The torch stand of a welding positioner rides on the tilting head, so that the torch keeps its setting. This part joins the stand's beam to the head's rear wall. Positions are from the centre of the wall's thread pattern, seen from the machine's front.

- Wall: upright and flat, with four M8 threads, 122 mm apart across and 48 mm in height. A removable cover begins 35.5 mm below the centre.
- Beam: mild steel tube, 30 mm wide and 50 mm high, pointing straight back. Its centreline is 34 mm to the left, at mid height.
- Stand and torch: 6 kg, 249 mm behind this part.
- Someone may push the top of the post with 100 N in any direction, 619 mm above the centre.
- Tilt from 0 to 90°, indoors, with spatter.
- 300 a year.

The beam has to be welded on and the head must stay free to be taken apart, so this is a screwed flange: S235, laser-cut, 150 × 70 × 10 mm, with four 9 mm holes for M8. Its lower edge stays 0.5 mm above the cover.

A push to front or rear is the worst case: 100 N × 0.619 m, plus 6 kg × 9.81 × 0.249 m, makes 77 N m. The beam's top and bottom walls lie within 1 mm of the height of the screw rows, so the plate bends only sideways, between beam and screws.

Each row takes 77 / 0.048 = 1.6 kN. The far screw's share, 355 N over 80 mm, bends half the plate's height with 28 N m: 28,000 / (35 × 10² / 6) = about 50 MPa. At 5 mm thickness it would be about 200 MPa, too near the steel's 235.

The model, in FreeCAD:

```python
"""Bracket plate."""

import FreeCAD as App
import Part
from FreeCAD import Vector

CLEAR = {3: 3.4, 4: 4.5, 5: 5.5, 6: 6.6, 8: 9, 10: 11, 12: 13.5}
MOUNT_DX = 122
MOUNT_DZ = 48
BRACKET_W, BRACKET_H, BRACKET_T = 150, 70, 10


def corners(dx, dy, centre=(0, 0)):
    return [(centre[0] + i * dx / 2, centre[1] + j * dy / 2) for i in (-1, 1) for j in (-1, 1)]


plate = Part.makeBox(BRACKET_W, BRACKET_H, BRACKET_T, Vector(-BRACKET_W / 2, -BRACKET_H / 2, 0))
upright = [e for e in plate.Edges if e.BoundBox.ZLength > BRACKET_T / 2]
plate = plate.makeFillet(3, upright)

holes = [Part.makeCylinder(CLEAR[8] / 2, BRACKET_T, Vector(x, y, 0)) for x, y in corners(MOUNT_DX, MOUNT_DZ)]
plate = plate.cut(holes)

result = plate
Part.show(result)
```
